Design the middle member of a two-stage vertical arm. It slides on a carriage in front and guides a second beam behind it.

Datum: centre of the front face at the lower end; y runs rearward.

- Front: a rail 15 mm wide and 690 mm long, starting 18 mm up, with M4 screws every 60 mm, the first 15 mm from its end. It must be held straight.
- Rear: two rail blocks, 34 mm wide and 28 mm high, centred 45 and 165 mm up, M4 on 26 x 26. The second beam is 36 mm wide, and its front face runs at y = 36.
- Both ends: plates with M5 screws at x ±26.5, y 7 and 29, and 4 mm pins at x ±16, y 4.

A cylinder and a belt leave 76 mm of width; length is limited to 720 mm. Kicks bend the beam with about 90 N m. It should be light, as it is lifted every cycle. 400 a year.

With one section over its whole length, this beam is an extrusion in 6063-T6, drilled and tapped afterwards.

The section is a channel, 66 mm wide and 36 mm deep, open to the rear. Its web is 8 mm, which with the 28 mm blocks puts the second beam at y = 36. The legs stand 40 mm apart, so the blocks have 3 mm on each side. The legs are 13 mm thick where the M5 end screws need metal, and a groove between the screws saves weight.

About 146,000 mm⁴ makes the bending stress 90,000 × 22 / 146,000 = 14 MPa. The stiffness is what the section is for.

A rib 1.5 mm high runs along the front face. The rail is pushed against it while it is screwed down, so the profile keeps it straight. The rear blocks' screws enter from the front beside the rail, with their heads sunk. At 708 mm, the beam ends flush with the rail's top.

The model, in build123d:

```python
"""First beam."""

import math
from build123d import *

PITCH = {3: 0.5, 4: 0.7, 5: 0.8, 6: 1, 8: 1.25, 10: 1.5, 12: 1.75, 16: 2}
CLEAR = {3: 3.4, 4: 4.5, 5: 5.5, 6: 6.6, 8: 9, 10: 11}
SINK = {4: (8, 4.4), 5: (10, 5.4), 6: (11, 6.4), 8: (14, 8.4)}  # counterbores: across, deep
PIN_D, PIN_L = 4, 12  # dowels that locate the plates of the arm, pressed half in
RAIL_L = 690
RAIL_W = 15
RAIL_PITCH = 60
RAIL_HOLES = 12
BLOCK_HOLES = 26
BEAM_W, BEAM_D, BEAM_WEB, BEAM_LEG, BEAM_Z = 66, 36, 8, 13, (435, 1143)
BEAM_PORTS = [(x, y) for x in (-26.5, 26.5) for y in (7, 29)]
BEAM_PINS, RAIL_RIB = ((-16, 4), (16, 4)), (3, 1.5)  # each rail is pushed against a rib as it is screwed down
INNER_BLOCK_Z = (480, 600)
X, Y, Z = Vector(1, 0, 0), Vector(0, 1, 0), Vector(0, 0, 1)
CUT = Mode.SUBTRACT
SIDES = (-1, 1)
TIGHT = 0.02  # press fits


def grid(across, along):
    return [(a * across / 2, b * along / 2) for a in SIDES for b in SIDES]


def mirrored(half):
    """An outline from its right half, which runs from the bottom to the top."""
    return [*half, *[(-p[0], *p[1:]) for p in reversed(half) if p[0]]]


def outline(corners):
    """A sketch through corners (u, v) or (u, v, radius)."""
    points, ends, edges = [Vector(*c[:2]) for c in corners], [], []
    for k, corner in enumerate(corners):
        p, r = points[k], corner[2] if len(corner) > 2 else 0
        a, b = (points[k - 1] - p).normalized(), (points[(k + 1) % len(points)] - p).normalized()
        half = math.acos(max(-1, min(1, a.dot(b)))) / 2
        ends.append((p + a * (r / math.tan(half)), p + (a + b).normalized() * (r / math.sin(half) - r), p + b * (r / math.tan(half))) if r else (p, None, p))
    for (start, middle, end), following in zip(ends, ends[1:] + ends[:1]):
        if middle is not None:
            edges.append(Edge.make_three_point_arc(start, middle, end))
        if (following[0] - end).length > 1e-6:
            edges.append(Edge.make_line(end, following[0]))
    return Face(Wire(edges))


def prism(sketch, axis, start, end, mode=Mode.ADD):
    """Extrudes a sketch or an outline along an axis; it is drawn in (y, z), (x, z) or (x, y)."""
    face = outline(sketch) if isinstance(sketch, list) else sketch
    plane, way = {"X": (Plane.YZ, X), "Y": (Plane.XZ, Y), "Z": (Plane.XY, Z)}[axis]
    extrude(Pos(way * start) * (plane * face), amount=end - start, dir=way, mode=mode)


def lathe(profile):
    """A solid of revolution about z from (diameter, z) corners."""
    return Solid.revolve(Plane.XZ * outline([(d / 2, z, *r) for d, z, *r in profile]), 360, Axis.Z)


def on(at, way=Z, x=None):
    """The place whose z points along way."""
    way = Vector(way)
    return Location(Plane(Vector(*at), x_dir=x or (Y if abs(way.X) > 0.9 else X), z_dir=way))


def holes(points, way, *steps, lead=0, point=False):
    """Stepped holes of (diameter, depth); lead: a chamfer or countersink at the mouth; point: the drill's 140 degree cone at the end."""
    profile, depth = [(0, 0), *([(steps[0][0] + 2 * lead, 0)] if lead else [])], lead
    for d, bottom in steps:
        profile, depth = [*profile, (d, depth), (d, bottom)], bottom
    cutter = lathe([*profile, (0, depth + point * steps[-1][0] / 2 * math.tan(math.radians(20)))])
    add([on(p, way) * cutter for p in points], mode=CUT)


def tap_drill(d, pitch=None):
    return round(math.ceil((d - (pitch or PITCH[d])) * 10 - 1e-6) / 10, 1)


def tapped(points, way, d, depth):
    """Blind threads, drilled two and a half pitches deeper."""
    holes(points, way, (d, depth), (tap_drill(d), depth + 2.5 * PITCH[d]), point=True)


def pin_seats(points, way, length=PIN_L):
    """Blind holes into which dowels are pressed by half their length."""
    holes(points, way, (PIN_D - TIGHT, length / 2 + 1), point=True)


RAIL_SCREW_Z = [(RAIL_L - RAIL_PITCH * (RAIL_HOLES - 1)) / 2 + RAIL_PITCH * k for k in range(RAIL_HOLES)]
BEAM_L = BEAM_Z[1] - BEAM_Z[0]
INNER_BLOCK_SCREWS = [(x, at + z) for at in INNER_BLOCK_Z for x, z in grid(BLOCK_HOLES, BLOCK_HOLES)]
RIB_CORNERS = [(-RAIL_W / 2 - RAIL_RIB[0], 0), (-RAIL_W / 2 - RAIL_RIB[0], -RAIL_RIB[1]), (-RAIL_W / 2, -RAIL_RIB[1]), (-RAIL_W / 2, 0)]


def beam_section():
    out, leg = BEAM_W / 2, BEAM_W / 2 - BEAM_LEG
    return outline(RIB_CORNERS + mirrored([(out, 0, 2), (out, BEAM_D, 2), (leg, BEAM_D, 1), (leg, 23, 1), (out - 5, 23, 2), (out - 5, 13, 2), (leg, 13, 1), (leg, BEAM_WEB, 1)]))


with BuildPart() as beam:
    prism(beam_section(), "Z", 0, BEAM_L)
    holes([(0, 0, BEAM_L - z) for z in RAIL_SCREW_Z], Y, (4, BEAM_WEB))
    holes([(x, -RAIL_RIB[1], z - BEAM_Z[0]) for x, z in INNER_BLOCK_SCREWS], Y, (SINK[4][0], SINK[4][1] + RAIL_RIB[1]), (CLEAR[4], BEAM_WEB + RAIL_RIB[1]))
    tapped([(*p, 0) for p in BEAM_PORTS], Z, 5, 16)
    tapped([(*p, BEAM_L) for p in BEAM_PORTS], -Z, 5, 16)
    pin_seats([(*p, 0) for p in BEAM_PINS], Z)
    pin_seats([(*p, BEAM_L) for p in BEAM_PINS], -Z)

result = beam.part
```
